A 9 mm signal cable runs from the cart's middle bay to a junction box at each end. On the way it goes through three hollow box beams, six 8 mm webs in all, and across an open wheel bay where grit and water fly about. Please design what protects it there; 120 a year.

Taking the first web's face as zero, the last web's far face is at 1,265 mm. The webs' holes will be cut to suit you. A heavy bar runs alongside in the wheel bay, its face 14.7 mm from the cable's line. The cable must pull through after the frame is painted, and must not touch a cut edge where it enters or leaves.

One straight tube through all six webs replaces six grommets, four of which would sit inside closed beams or in the wheel spray. It is S235 tube, sawn square, welded in and painted with the frame.

The bar alongside limits its size: a diameter of 25.4 mm leaves 2 mm to it. With a 2.5 mm wall the bore is 20.4 mm, so the 9 mm cable fills about a fifth of it and pulls through easily.

At 1,295 mm long, the tube stands 15 mm out of the web at each end. That gives the weld a place to sit, and the bore takes a push-in plastic bush that covers the sawn edge.

The part in CadQuery (millimetres):

```python
"""Signal conduit, along z from one sawn end; the first web's face, the brief's zero, is at z = 15."""

import cadquery as cq

BOX = 150
BATTERY_BEAM_Y = 560
END_BEAM_Y = 1675
MID_BAY = BATTERY_BEAM_Y - BOX / 2
BAY_OUT = END_BEAM_Y - BOX / 2
SIGNAL_TUBE = (25.4, 2.5)
TUBE_OUT = 15

tube = SIGNAL_TUBE
length = BAY_OUT + BOX - MID_BAY + 2 * TUBE_OUT

result = (
    cq.Workplane("XY")
    .circle(tube[0] / 2)
    .circle(tube[0] / 2 - tube[1])
    .extrude(length)
)
```
